We need the floor inside a driverless stacker's body, carrying drive unit, battery and hydraulic pack. 300 a year, indoors.

Datum: truck centre line (x), rear face of the front wall (y), deck top (z). The body's side walls are at x = +-402, joined to the front wall by inside bends of radius 14. The rear skin is at y = 365, with inside corners of radius 78. Two upright 10 mm walls support the deck from below, with inner faces at x = +-177.5.

The drive unit is lowered in from above, on its axis at (0, 187): a gear 250 across, and a pinion reaching x = 169. Its plate takes M12 screws at x = -152 and 200, y = 67 and 307, and brings up to 6 kN from the wheel. M8 screws hold the pack at x = 275 and 355, y = 85 and 249, and the battery at x = -365 and -215, y = 322. Cable bundles pass at (-155, 25) and (240, 25), each needing 36 x 16 clear.

The wheel's 6 kN decides this part. I use one 15 mm plate of S355, laser-cut and welded to the body and to the two walls below.

The opening runs from x = -132 to 172 and 132 either side of the drive axis. That passes the gear with 7 clear and the pinion with 3. Its corners have radius 30, so no sharp corner sits beside the loaded screws. Those screws land 25.5 inside one supporting wall and 12.5 outside the other, so the plate bends little.

At 15 thick, M12 and M8 threads go straight into the plate, and nobody has to reach a nut underneath. They are cut after welding, which keeps heat and spatter out of them.

The front corners have radius 17, to clear the wall's bends of 14. The cable openings are 40 x 20 with corners of 8, so an edge trim 2 thick can follow them and leave 36 x 16.

CAD program (OpenSCAD, mm):

```openscad
// Deck. Carries drive, battery and power pack. Here its underside lies on z = 0 and its top on z = 15, and the front wall's rear face lies on y = 173

$fn = 96;

SIDES = [-1, 1];
BODY_W = 820;
WALL_Y = 165;
WALL_T = 8;
WALL_R = 14;
REAR_Y = 540;
REAR_R = 80;
INNER_X = BODY_W / 2 - WALL_T;
INNER_Y = WALL_Y + WALL_T;
DECK_T = 15;
DECK_WAYS = [[-155, 198], [240, 198]];
DECK_WAY = [40, 20];
DRIVE_Y = 360;
DRIVE_BOLTS = [for (x = [-152, 200], s = SIDES) [x, s * 120]];
BATTERY_X = -290;
BATTERY_Y = 338;
BATTERY = [214, 284, 385];
BATTERY_FEET = [for (s = SIDES) [BATTERY_X + s * 75, BATTERY_Y + BATTERY[1] / 2 + 15]];
PACK_X = 315;
PACK_Y = 340;
PACK_FEET = [for (i = SIDES, j = SIDES) [PACK_X + i * 40, PACK_Y + j * 82]];


module holes(d, points) {
    for (p = points) translate(p) circle(d = d);
}


module oblong(size, r) {
    offset(r = r) square([size[0] - 2 * r, size[1] - 2 * r], center = true);
}


module deck_outline() {
    front_r = WALL_R + 3;
    hull() for (s = SIDES) {
        translate([s * (INNER_X - front_r), INNER_Y + front_r]) circle(front_r);
        translate([s * (INNER_X - REAR_R), REAR_Y - WALL_T - REAR_R]) circle(REAR_R, $fn = 192);
    }
}


linear_extrude(DECK_T) difference() {
    deck_outline();
    translate([20, DRIVE_Y]) oblong([304, 264], 30);
    translate([0, DRIVE_Y]) holes(12, DRIVE_BOLTS);
    holes(8, concat(PACK_FEET, BATTERY_FEET));
    for (way = DECK_WAYS) translate(way) oblong(DECK_WAY, 8);
}
```
